Back guard and frame of a tilting 220 V fan head. Datum: tilt axis crossing fan axis; z forward, mm. 100,000 a year.
- Legs 266 out each side. Pivot: 12.4 bush, M6 screw, square nut 10 × 5, rubber washer 29 × 17 × 3. Leg keels, face 261.3 out, have shoulders 45° below level, front and back; stop at level and 90° up. 100 N on the head.
- Front grille: flange radius 256.2 at z 17; eight 3.5 screws at radius 252, 24° either side of top, bottom and sides; 10 mm tongues at the pivots.
- Motor: 1.33 kg, centred at z −27; four feet at z −63 on a 96 circle, 4.2 screws.
- Impeller: radius 228, back to z −12; on the motor's shaft, 0.32 kg with its nut, centred at z 9.
- Switch high on the back: M10 bush, 28 square body.
- Capacitor 26 × 37 × 14; 6 mm cord, clamped, its grommet in a 10 hole; neutral's crimped splice, 5 mm neck, pressed in; screwed covers over all wiring.
- No 9 mm rod may enter. Live parts inside: must resist flame.

Everything in the head hangs on this piece, so it is one injection moulding in flame-retardant polypropylene, opened along the fan axis. Only the pivots need slides; the switch hole has straight sides, so the two halves form it.

The bowl's ribs stand every 2.5° and leave at most 7.9 mm; rings at 10 mm pitch close the flat back. The motor's centre lies 36 mm ahead of its feet and the impeller's 72 mm, a moment of 9.81 × (1.33 × 0.036 + 0.32 × 0.072) = 0.70 N m. Twenty-four spokes, 18 mm deep, carry it out to the bowl, most with a gusset at the end.

Each pivot pad has a socket for the bush, a ring behind the rubber washer and two lugs that meet the keel. The square nut drops into a close pocket from the front, and the grille's tongue shuts it in.

The rim screws enter blind bosses, so no point shows. A ring-shaped room round the motor holds the wiring, and slots in the floor let cooling air in.

The part in build123d (millimetres):

```python
"""Rear housing."""

from functools import cache
from math import cos, radians, sin, sqrt, tan
from build123d import *

WALL, DRAFT = 2.5, 0.6
TILT_MAX = 90
BAND_R, BAND_BACK, BAND_FRONT, LIP_R, SEAT_Z = 260, 8, 22, 258, 17
RIM_R = 252
RIM_BACK = -7
BACK = -82
FLOOR = BACK + WALL
BOWL_AT, BOWL_R = (172, -5), 80
RIBS, RIB_T, RIB_END_R, RING_R, RING_Z = 144, 3.4, 208, 231.5, (-46, -53)
LEDGE_R, RIM_IN_R, RIB_INSIDE = 251, 248, ([243.5, -28], [218, -65], (206, -73.5), (194, FLOOR))
VENT_W, INNER_VENTS, OUTER_VENTS = 5, (20, 14), (41, 20)  # middle radius and length
GRILLE_PITCH, GRILLE_T, RING_DEPTH, SPOKE_T, SPOKE_DEPTH = 10, 2.4, 5, 2.6, 18
BACK_SPOKES, INLET_R, CUP_R, THROUGH_R, LEAD_NOTCH = 24, 181, 93, 55, 7  # the wiring lies between THROUGH_R and CUP_R
SPOKE_TOP = BACK + SPOKE_DEPTH
FLANGE_T = 2
SCREW_R = 252
SCREW_OFF_AXIS = 24
RIM_SCREW_L = 9.5
RIM_SCREWS = [quarter + side * SCREW_OFF_AXIS for quarter in range(0, 360, 90) for side in (-1, 1)]
POD_ANGLE, POD_TOP, POD_HEEL, KNOB_SLOPE, SEAT_R, SEAT_RISE, POD_EDGE = 20, (250, -42), (222, BACK), 55, 21, 0.8, 2.5
FENCE_Y = 183
FENCE_TOP = -32
COVER_SCREWS = [(-45, 203), (45, 203)]
SWITCH_W = 28
SWITCH_PANEL = 3.9
SWITCH_STEPS = 4
SWITCH_HOLE = 10.3
MOTOR_PCD = 96
EAR_ANGLE = 52.5
EAR_Z = -63
BOSS_TOP = -68
CAPACITOR_AT = (72, 8)
CAPACITOR_EAR = 24
GROMMET_AT = (26, -69)
GROMMET_D = 10
CLAMP_AT = (0, -74)
CLAMP_PITCH = 18
CORD_GRIP, CORD_STEP, SADDLE_PITCH = 4.5, 4, 7
CORD_Z = BOSS_TOP - CORD_GRIP / 2 - CORD_STEP
LID_SCREW_R = 80
LID_SCREW_ANGLE = 65
SPLICE_AT = (-73, 27)
SPLICE_D = 8
SPLICE_NECK_D = 5
SPLICE_NECK_L = 7
SMALL_PILOT, LARGE_PILOT = 2.5, 3  # for 3.5 and 4.2 mm thread-forming screws, at the floor of the hole
PAD_R = 25
PAD_FACE = 260.5
PAD_BLEND = 13
LEG_IN = 266
FRICTION_AT = 263.1
SPIGOT_R = 9
NUT_SEAT = 257.2
LUG_R = (16.2, 24.7)
LUG_SPAN = 30
STOP_ANGLE = 45
CRADLE_R = 15.5
BUSH_D = 12.4
BOLT_HOLE = 6.6
NUT_FLATS, SQUARE_NUT_H, CHEEK_T = 10, 5, 3  # DIN 557 M6 square nut
UP = (Align.CENTER, Align.CENTER, Align.MIN)
KNOB = Pos(0, (POD_TOP[0] + POD_HEEL[0]) / 2, (POD_TOP[1] + POD_HEEL[1]) / 2) * Rot(KNOB_SLOPE - 180, 0, 0) * Rot(0, 0, 180) * Pos(0, 0, SEAT_RISE)
PIVOTS = [Rot(0, side * 90, 0) for side in (-1, 1)]
CLAMP_SCREWS = [(CLAMP_AT[0], CLAMP_AT[1] + side * CLAMP_PITCH / 2) for side in (-1, 1)]
CAPACITOR_SCREW = (CAPACITOR_AT[0], CAPACITOR_AT[1] - CAPACITOR_EAR)


def polar(r, angle):
    return r * cos(radians(angle)), r * sin(radians(angle))


def slope(height, angle=DRAFT):
    return height * tan(radians(angle))


MOTOR_SCREWS = [polar(MOTOR_PCD / 2, EAR_ANGLE + quarter) for quarter in range(0, 360, 90)]
LID_SCREWS = [polar(LID_SCREW_R, LID_SCREW_ANGLE + third) for third in range(0, 360, 120)]
SPOKES = [(k + 0.5) * 360 / BACK_SPOKES for k in range(BACK_SPOKES)]


def turned(*corners):
    """A solid of revolution about Z through (r, z) corners; a corner in a list is the middle of an arc."""
    with BuildPart() as body:
        with BuildSketch(Plane.XZ):
            with BuildLine():
                for before, corner, after in zip(corners[-1:] + corners, corners, corners[1:] + corners[:1]):
                    if isinstance(corner, list):
                        ThreePointArc(before, tuple(corner), after)
                    elif not isinstance(after, list):
                        Line(corner, after)
            make_face()
        revolve(axis=Axis.Z)
    return body.part


def post(r, z0, z1, draft=DRAFT):
    """A round post of radius r at its tip z1, thicker toward its root z0."""
    return turned((0, z0), (r + slope(abs(z1 - z0), draft), z0), (r, z1), (0, z1))


def drafted(outline, z0, z1, draft=DRAFT):
    """An outline at the root z0, drawn to the tip z1 with draft."""
    with BuildPart() as body:
        extrude(outline, abs(z1 - z0), dir=(0, 0, 1), taper=draft)
        if z1 < z0:
            mirror(about=Plane.XY, mode=Mode.REPLACE)
    return Pos(0, 0, z0) * body.part


def rib(length, width, z0, z1):
    """A straight rib along X, of that size at its tip z1, thicker toward its root z0."""
    grow = 2 * slope(abs(z1 - z0))
    with BuildSketch() as root:
        Rectangle(length + grow, width + grow)
    return drafted(root.sketch, z0, z1)


def sector(angle, side, inner, z0, z1, draft=DRAFT):
    """A slice about +Y from y = inner outward, whose flanks stand side off the radii at +-angle at its root z0."""
    flank = [(slope(y, angle) + side / cos(radians(angle)), y) for y in (inner, BAND_R + 10)]
    with BuildSketch() as root:
        Polygon(*flank, *[(-x, y) for x, y in reversed(flank)], align=None)
    return drafted(root.sketch, z0, z1, draft)


def hoop(r, width, z0, z1):
    """A ring rib, of that width at its root z0 and thinner at its tip z1."""
    tip = width / 2 - slope(abs(z1 - z0))
    return turned((r - width / 2, z0), (r + width / 2, z0), (r + tip, z1), (r - tip, z1))


def pivot_pad(r, face, top, draft):
    """The U-shaped pad round one pivot, open toward the front."""
    with BuildPart() as pad:
        with BuildSketch(Plane((face, 0, 0), x_dir=(0, 1, 0), z_dir=(1, 0, -slope(1, draft)))):
            Circle(r)
            split(bisect_by=Plane.XZ)
            Polygon((r, 0), (r + slope(top, 1), top), (-r - slope(top, 1), top), (-r, 0), align=None)
        extrude(amount=22, dir=(-1, 0, 0))
    return pad.part


@cache
def bowl_room():
    """The inside of the rear housing: band, bowl, pod and pivot pads."""
    top, web, ring_in = BAND_FRONT + 1, BAND_BACK + WALL, RING_R - WALL
    with BuildPart() as room:
        add(turned((0, top), (LIP_R, top), (LIP_R - 0.2, web), (LEDGE_R + WALL + 0.1, web), (LEDGE_R + WALL - 0.1, SEAT_Z), (LEDGE_R + 0.2, SEAT_Z), (LEDGE_R, BAND_BACK),
                   (RIM_IN_R, RIM_BACK - 1), RIB_INSIDE[0], (RING_R + WALL, RING_Z[0]), (ring_in, RING_Z[0]), (ring_in - 0.2, RING_Z[1] - 2), *RIB_INSIDE[1:], (0, FLOOR)))
        add(sector(POD_ANGLE, 0.6, FENCE_Y - 0.5, BACK, FENCE_TOP), mode=Mode.SUBTRACT)
        add(turned((0, 0), (RIM_IN_R, 0), (POD_TOP[0] - WALL, POD_TOP[1] + 0.7), (POD_HEEL[0] - 1.3, FLOOR), (0, FLOOR)) & sector(POD_ANGLE, -1.4, FENCE_Y + 1.5, 1, BACK))
        with PolarLocations(0, 2):
            add(pivot_pad(PAD_R - WALL, PAD_FACE - 3, top, DRAFT))
    return room.part


def rear_core():
    """The bowl's room less the ribs and bosses that stand in it."""
    gusset = Pos((INLET_R + RIB_END_R) / 2, 0) * rib(RIB_END_R - INLET_R - 2, 2, BACK, SPOKE_TOP + 1) & turned(
        (0, BACK), (RIB_END_R, BACK), (RIB_END_R, SPOKE_TOP - 10), (INLET_R, SPOKE_TOP), (0, SPOKE_TOP))
    with BuildPart() as core:
        add(bowl_room())
        # Blank of the back grille, gussets from its spokes to the bowl, and the inner wall of the wiring room, with notches for the leads
        add(hoop((CUP_R + INLET_R) / 2, INLET_R - CUP_R + 2 * WALL, BACK, SPOKE_TOP), mode=Mode.SUBTRACT)
        add([Rot(0, 0, angle) * gusset for angle in SPOKES if abs(angle - 90) > POD_ANGLE], mode=Mode.SUBTRACT)
        add(hoop(THROUGH_R + WALL / 2, WALL, BACK, SPOKE_TOP), mode=Mode.SUBTRACT)
        with Locations((0, THROUGH_R), (0, CUP_R), (0, FENCE_Y)):
            add(rib(LEAD_NOTCH, 12, FENCE_TOP + 1, BACK + RING_DEPTH + 0.5))
        # Screw bosses, three saddles that step the cord, and the ribs that keep the switch from turning
        with Locations(*MOTOR_SCREWS):
            add(post(4.2, BACK, EAR_Z), mode=Mode.SUBTRACT)
        with PolarLocations((MOTOR_PCD / 2 + CUP_R - 1) / 2, 4, start_angle=EAR_ANGLE):  # a spoke runs on to each motor boss
            add(rib(CUP_R - 1 - MOTOR_PCD / 2, SPOKE_T, BACK, SPOKE_TOP), mode=Mode.SUBTRACT)
        with Locations(*COVER_SCREWS, *LID_SCREWS, *CLAMP_SCREWS, CAPACITOR_SCREW):
            add(post(3.6, BACK, BOSS_TOP), mode=Mode.SUBTRACT)
        with Locations(SPLICE_AT):  # socket of the neutral's splice
            add(post(SPLICE_D / 2, BACK, FLOOR + SPLICE_NECK_L) - post(SPLICE_NECK_D / 2 - 0.04, FLOOR, BOSS_TOP, 0), mode=Mode.SUBTRACT)
        for x, step in ((-SADDLE_PITCH, 0), (0, CORD_STEP), (SADDLE_PITCH, 0)):
            with Locations(Pos(*CLAMP_AT) * Pos(x, 0) * Rot(0, 0, 90)):
                add(rib(CLAMP_PITCH, 2, BACK, CORD_Z + step - CORD_GRIP / 2), mode=Mode.SUBTRACT)
        with Locations(*[Pos(side * (SWITCH_W / 2 + 1.4), KNOB.position.Y) * Rot(0, 0, 90) for side in (-1, 1)]):
            add(rib(SWITCH_W + 4, 1.6, BACK, KNOB.position.Z + 8), mode=Mode.SUBTRACT)
        with Locations(KNOB):
            add(turned((0, -SWITCH_PANEL), (10, -SWITCH_PANEL), (14, -2.4), (0, -2.4)), mode=Mode.SUBTRACT)
        with Locations(*[polar(SCREW_R, angle) for angle in RIM_SCREWS]):
            add(post(3.6, RIM_BACK, SEAT_Z), mode=Mode.SUBTRACT)
        # Close pockets for the square nuts: cheeks, floor, seat, and a slotted back wall that props the cheeks against the pad's sides
        with PolarLocations(NUT_SEAT, 2):
            with Locations((-SQUARE_NUT_H / 2, 0)):
                with GridLocations(0, NUT_FLATS + CHEEK_T + 0.6, 1, 2):
                    add(rib(SQUARE_NUT_H + 3, CHEEK_T, -PAD_R, SEAT_Z), mode=Mode.SUBTRACT)
                add(rib(SQUARE_NUT_H + 3, 2, -PAD_R, -NUT_FLATS / 2 - 0.1), mode=Mode.SUBTRACT)
            with Locations((1, 0, -PAD_R)):
                Box(2, NUT_FLATS + 2, PAD_R + 0.6 * NUT_FLATS, align=UP, mode=Mode.SUBTRACT)
            with Locations((-SQUARE_NUT_H - 1.5, 0)), GridLocations(0, PAD_R + BOLT_HOLE / 2, 1, 2):
                add(rib(2, PAD_R - BOLT_HOLE / 2 - 0.4, -PAD_R, SEAT_Z), mode=Mode.SUBTRACT)
    return core.part


def bowl_windows():
    """The openings between the ribs, which step round the middle ring and end at the pivot pads; three ribs on each side are webbed into a spoke."""
    below, pitch, under = BACK - 2, 360 / RIBS, BOWL_R - 2
    window = sector(pitch / 2, slope(RIM_BACK - below) - RIB_T / 2, RIB_END_R - 10, below, RIM_BACK) & turned(
        (BAND_R, 0), (RING_R + 0.6, 0), (RING_R, RING_Z[1]), (RIB_END_R + 0.4, RING_Z[1]), (RIB_END_R, below - 1), (BAND_R, below - 1))
    groove = window - Pos(0, 0, BOWL_AT[1]) * turned((0, 0), (BOWL_AT[0] + under, 0), [BOWL_AT[0] + 0.6 * under, -0.8 * under], (BOWL_AT[0], -under), (0, -under))
    gaps = [(k + 0.5) * pitch for k in range(RIBS)]
    pads = [Rot(0, 0, turn) * pivot_pad(PAD_R, PAD_FACE, BAND_FRONT, 0) for turn in (0, 180)]
    windows = [Rot(0, 0, angle) * (groove if abs(angle % 180 - 90) < pitch else window) for angle in gaps if POD_ANGLE < angle < 360 - POD_ANGLE]
    return [opening - pads if abs(opening.center().Y) < PAD_R + 5 else opening for opening in windows]


def back_windows():
    """The openings between the rings and spokes of the back; the slices toward pod and pivots keep their floor"""
    top, below = SPOKE_TOP + 1, BACK - 1
    with BuildPart() as window:
        add(sector(180 / BACK_SPOKES, 0.15 - SPOKE_T / 2, CUP_R - 10, top, below))
        add(hoop((CUP_R + INLET_R) / 2, INLET_R - CUP_R + 0.3, top, below), mode=Mode.INTERSECT)
        add([hoop(r, GRILLE_T, below - 1, BACK + RING_DEPTH) for r in range(CUP_R + 9, INLET_R, GRILLE_PITCH)], mode=Mode.SUBTRACT)
    blind = window.part.split(Plane.XY.offset(FLOOR))
    return [Rot(0, 0, angle) * (blind if angle in (0, 90, 270) else window.part) for angle in range(0, 360, 360 // BACK_SPOKES)]


def pivot_face():
    """Friction ring, bush socket and the two stop lugs on one pivot pad"""
    with BuildPart() as face:
        with BuildSketch(Plane.XY.offset(PAD_FACE)):
            for start in (-STOP_ANGLE, 180 + STOP_ANGLE - TILT_MAX - LUG_SPAN):
                Polygon((0, 0), polar(2 * PAD_R, start), polar(2 * PAD_R, start + LUG_SPAN), align=None)
            Circle(LUG_R[1], mode=Mode.INTERSECT)
            Circle(LUG_R[0], mode=Mode.SUBTRACT)
            split(bisect_by=Plane.YZ.offset(BAND_FRONT - 0.5), keep=Keep.BOTTOM)
        extrude(amount=LEG_IN - 0.6 - PAD_FACE, taper=DRAFT)
        add(hoop(CRADLE_R - 2.25, 3.5, PAD_FACE, FRICTION_AT))
        add(hoop((SPIGOT_R + BUSH_D / 2) / 2, SPIGOT_R - BUSH_D / 2 - 0.2, PAD_FACE, LEG_IN - 1))
    return PIVOTS[0] * face.part


def switch_pod():
    with BuildPart() as pod:
        add(turned((0, RIM_BACK), (RIM_R - 0.8, RIM_BACK), POD_TOP, POD_HEEL, (0, BACK)) & sector(POD_ANGLE, 1, FENCE_Y, RIM_BACK, BACK - 1))
        fillet([e for e in pod.edges() if (e @ 0.5).Y > RIB_END_R and (e @ 0.5).Z < RIM_BACK - 1], POD_EDGE)
    return pod.part


def switch_hole():
    """The slanted hole for the switch's bush; its straight sides let it be moulded without a slide"""
    with BuildPart() as hole:
        with BuildSketch(Plane.XY.offset(-SWITCH_PANEL - 0.2)):
            RectangleRounded(SWITCH_HOLE, SWITCH_HOLE, 1.5)
        extrude(amount=SWITCH_PANEL + 0.4)
    return KNOB * hole.part


@cache
def make_rear_housing():
    bowl = lambda z: (BOWL_AT[0] + sqrt(BOWL_R ** 2 - (z - BOWL_AT[1]) ** 2), z)
    with BuildSketch() as blend:  # the band runs smoothly into each pivot pad
        Polygon(polar(BAND_R - 1, -PAD_BLEND), (PAD_FACE - 0.1, -PAD_R), (PAD_FACE - 0.1, PAD_R), polar(BAND_R - 1, PAD_BLEND), align=None)
    with BuildPart() as housing:
        add(turned((0, BAND_FRONT), (BAND_R, BAND_FRONT), (BAND_R - 0.3, BAND_BACK), (RIM_R + 1.5, BAND_BACK), bowl(RIM_BACK), list(bowl(RING_Z[1])), bowl(BACK), (0, BACK)))
        fillet(housing.edges().filter_by(GeomType.CIRCLE).sort_by(SortBy.RADIUS)[-2], 1.2)
        add(switch_pod())
        with Locations(KNOB):
            add(turned((0, 0), (SEAT_R, 0), (SEAT_R + 3.8, -2.1), (0, -2.1)))
        with PolarLocations(0, 2):
            add([pivot_pad(PAD_R, PAD_FACE, BAND_FRONT, 0), drafted(blend.sketch, BAND_FRONT, BAND_BACK)])
        add(rear_core(), mode=Mode.SUBTRACT)
        # Blind holes that enclose the points of the rim screws, and the grooves behind their bosses
        with Locations(*[Rot(0, 0, angle) * Pos(SCREW_R, 0) for angle in RIM_SCREWS]):
            add(Pos(0.7, 0) * post(2.6, RIM_BACK - 1, BAND_BACK - 1), mode=Mode.SUBTRACT)
            add(post(SMALL_PILOT / 2, SEAT_Z + 1, SEAT_Z + FLANGE_T - RIM_SCREW_L - 0.7), mode=Mode.SUBTRACT)
        add([pivot_face(), pivot_face().mirror(Plane.YZ)])
        with Locations(*PIVOTS):
            add(post(BOLT_HOLE / 2, PAD_FACE + 1, NUT_SEAT - 0.5, 0), mode=Mode.SUBTRACT)
        # Pilot holes, vents behind the motor, holes for cord and switch
        with Locations(*MOTOR_SCREWS):
            add(post(LARGE_PILOT / 2, EAR_Z, FLOOR - 0.7), mode=Mode.SUBTRACT)
        with Locations(*COVER_SCREWS, *LID_SCREWS, *CLAMP_SCREWS, CAPACITOR_SCREW):
            add(post(SMALL_PILOT / 2, BOSS_TOP, FLOOR - 0.7), mode=Mode.SUBTRACT)
        with BuildSketch(Plane.XY.offset(BACK)):
            with PolarLocations(INNER_VENTS[0], BACK_SPOKES // 2):
                SlotOverall(INNER_VENTS[1], VENT_W)
            with Locations(*[Rot(0, 0, angle) * Pos(OUTER_VENTS[0], 0) for angle in SPOKES if angle % 90 != EAR_ANGLE]):
                SlotOverall(OUTER_VENTS[1], VENT_W)
            with Locations(GROMMET_AT):
                Circle(GROMMET_D / 2)
        extrude(amount=WALL, mode=Mode.SUBTRACT)
        with Locations(KNOB):
            with PolarLocations(SEAT_R - 1, SWITCH_STEPS):
                Box(3, 1, 0.5, mode=Mode.SUBTRACT)  # ticks for off and the three speeds
        add(switch_hole(), mode=Mode.SUBTRACT)
        add(bowl_windows() + back_windows(), mode=Mode.SUBTRACT)
    return housing.part


result = make_rear_housing()
```
